A fixed axle carries the swinging thigh lever of a gait trainer. It stands out from an upright plate, and the lever's hub turns on it. Distances are from the plate's face.

- The plate is 12 thick, with a bore of 16. Behind it is a 30 mm frame tube, through which an M12 screw can be passed.
- Two 6003 bearings (17 x 35 x 10) and a spacer between them fill the length from 57.1 to 127.1. Their inner rings stand still and must be clamped together.
- The turning hub, 56 in diameter, starts at 57.1.
- Load: up to 1.7 kN across the axle, 103 from the plate, at every step.
- The lever is taken off from the free end.
- Two per machine, 300 a year.

The axle is a cantilever, so it is thick at the plate and thin only where the bearings need it. At the start of the 17 mm seat the moment is 1.7 × 46 = 78 N m, which gives about 160 MPa. As that comes back at every step, I choose 42CrMo4 over mild steel. The seat meets its shoulder at this very section, and in a sharp corner a crack could start there. So that corner has a polished radius of 0.3, the most that a 6003 allows. The notch still raises the stress about 2.4 times, to some 380 MPa, against some 400 that the steel, quenched and tempered, bears in reversed bending. That is hardly a margin, so the axle must also be nitrided, which lifts what a notch bears by a third or more, to at least 530 MPa.

The foot is 34 in diameter. One M12 screw pulls it against the plate, and the wide face resists the 175 N m of tilting. A pilot of 16 x 10 centres it. The thread is 30 deep and starts in the pilot.

Just before the hub, a cone brings the 34 down to a shoulder of 21. That touches only the inner ring and stays clear of the hub. The seat is 69.7 long, 0.3 shorter than bearings and spacer, so a washer under an M10 screw clamps the rings and not the axle's end.

It is turned with the bearing seat first, then the pilot in soft jaws, then nitrided and blackened.

The part in CadQuery (millimetres):

```python
"""Lever axle."""

import cadquery as cq

SIDE_TUBE = (30, 80, 4, 6)
PLATE = 10
PIVOT_FIT = 0.04
LINK_X = 245
LEG_X = 115
THIGH_T = 18
PIN_GAP = 1.1  # between the lever and the 10 mm link that drives it
THIGH_X = LEG_X - PLATE / 2 - PIN_GAP  # the lever's outer face
HIP_BEARING = (17, 35, 10)
SEAT_R = 0.3  # where the seat meets its shoulder, polished; the most that a 6003 allows
DRIVE_T = 12
HUB_L = 52
PILOT_D = 16
PILOT_L = 10
AXLE_THREADS = (20, 30)
DRIVE_X = LINK_X - SIDE_TUBE[0] / 2 - DRIVE_T

AXLE_L = DRIVE_X - THIGH_X - HUB_L


def pilot(d):
    """The end of a profile: a pilot below z = 0, which locates in the drive plate."""
    r = (d - PIVOT_FIT) / 2
    return [(0, -PILOT_L), (r - 0.5, -PILOT_L), (r, 0.5 - PILOT_L), (r, 0)]


def make_lever_axle():
    seat, end = HIP_BEARING[0] / 2, AXLE_L + HUB_L + THIGH_T - 0.3
    profile = pilot(PILOT_D) + [
        (17, 0),
        (17, AXLE_L - 10),
        (10.5, AXLE_L - 3),
        (10.5, AXLE_L),
        (seat, AXLE_L),
        (seat, end - 0.5),
        (seat - 0.5, end),
        (0, end),
    ]
    seat_corner = cq.selectors.BoxSelector(
        (-seat - 0.5, -seat - 0.5, AXLE_L - 0.5),
        (seat + 0.5, seat + 0.5, AXLE_L + 0.5),
        boundingbox=True,
    )
    return (
        cq.Workplane("XZ")
        .polyline(profile)
        .close()
        .revolve(360, (0, 0, 0), (0, 1, 0))
        .edges(seat_corner)
        .fillet(SEAT_R)
        .faces(">Z")
        .workplane()
        .hole(10, AXLE_THREADS[0])
        .faces("<Z")
        .workplane()
        .hole(12, AXLE_THREADS[1])
    )


result = make_lever_axle()
```
